The main switch of a bench-height machine sits in the front of its hood, where people brush past. This part sets the switch back, so that its knob does not stand out.

Datum: the middle of the hood's opening, on the hood's outer face.

- The opening is 97 mm wide and 78 mm high, in 1.5 mm steel sheet. The sheet is upright up to 14 mm below the datum, then curves rearward at a radius of 355 mm.
- The switch body is 60 x 60 mm and lies behind its mounting face. It has four M4 threads on a 48 mm square and a 6 mm shaft in the middle.
- In front of the mounting face, plate and knob stand 33 mm high. The knob's grip sweeps a radius of 36 mm and is turned by hand.
- No gap may open into the hood.
- 120 a year.

The knob is 33 mm high and must end behind the hood's face. I put the mounting face 38 mm behind the upright part of the hood, which leaves 4.7 mm at the datum. Turned upright, the tip of the grip has only about 1.5 mm left, because the hood curves away there. With the mounting face at 35 mm, the datum would still have 1.7 mm, but the tip would stand out about 1.5 mm.

The part is a five-sided tray, laser-cut and folded from 1.5 mm DC01 to match the hood, with its corners welded shut. Inside it measures 97 x 78 mm, the same as the opening, so its walls stand behind the edge of the hood and can be welded to it. The grip's 36 mm sweep clears the upper and lower walls by 3 mm.

The hood curves away toward the top, so the walls' front edges are cut to that curve. The upper wall ends up about 4 mm shorter than the lower one. With straight edges it would poke through the skin's line.

The floor has four 4.5 mm holes on the 48 mm square and a 12 mm hole for the 6 mm shaft.

The part in CadQuery (millimetres):

```python
"""Isolator box.

The origin is the middle of the floor's rear face, 39.5 behind the upright part of the hood's outer face. z points to the rear and y up.
"""

import math
import cadquery as cq

CLEAR = {3: 3.4, 4: 4.5, 5: 5.5, 6: 6.6, 8: 9, 10: 11}
HEIGHT = 1300
SKIN = 1.5
HOOD_R = 355
CURVE_Z = HEIGHT - HOOD_R
RECESS_Z, RECESS_W, RECESS_H, RECESS_DEPTH, ISOLATOR_PITCH = 959, 97, 78, 38, 48


def flange(plane, size, length, leg, t):
    """A pair of flanges bent down from a sheet of the given size, with an inside radius of one thickness."""
    edge = size / 2
    one = (
        cq.Workplane(plane)
        .moveTo(edge, -leg)
        .lineTo(edge, -2 * t)
        .tangentArcPoint((edge - 2 * t, 0), relative=False)
        .lineTo(edge - 3 * t, 0)
        .lineTo(edge - 3 * t, -t)
        .lineTo(edge - 2 * t, -t)
        .tangentArcPoint((edge - t, -2 * t), relative=False)
        .lineTo(edge - t, -leg)
        .close()
        .extrude(length / 2, both=True)
    )
    return one.union(one.rotate((0, 0, 0), (0, 0, 1), 180))


def tray(w, h, depth, t):
    """A face on z = 0 with walls bent down from it."""
    # Its corners are welded shut and dressed; they are drawn open
    flat_w, flat_h = w - 4 * t, h - 4 * t
    return (
        cq.Workplane("XY")
        .box(flat_w, flat_h, t, centered=(True, True, False))
        .translate((0, 0, -t))
        .union(flange("XZ", w, flat_h - t, depth, t))
        .union(flange("YZ", h, flat_w - t, depth, t))
    )


def skin(lean):
    """The point (y, z) on the inner face of the hood's curve, at an angle from where the front begins to curve."""
    radius = HOOD_R - SKIN
    return CURVE_Z - RECESS_Z + radius * math.sin(lean), -RECESS_DEPTH + radius * (1 - math.cos(lean))


# The walls end on the inner face of the hood
end = skin(0.25)
hood = (
    cq.Workplane("YZ")
    .moveTo(-RECESS_H, -RECESS_DEPTH)
    .lineTo(*skin(0))
    .threePointArc(skin(0.125), end)
    .lineTo(end[0], -RECESS_DEPTH - 10)
    .lineTo(-RECESS_H, -RECESS_DEPTH - 10)
    .close()
    .extrude(RECESS_W, both=True)
)

result = (
    tray(RECESS_W + 2 * SKIN, RECESS_H + 2 * SKIN, RECESS_DEPTH, SKIN)
    .cut(hood)
    .faces(">Z")
    .workplane(origin=(0, 0, 0))
    .pushPoints([(0, 0)])
    .hole(12)
    .faces(">Z")
    .workplane(origin=(0, 0, 0))
    .rarray(ISOLATOR_PITCH, ISOLATOR_PITCH, 2, 2)
    .hole(CLEAR[4])
)
```
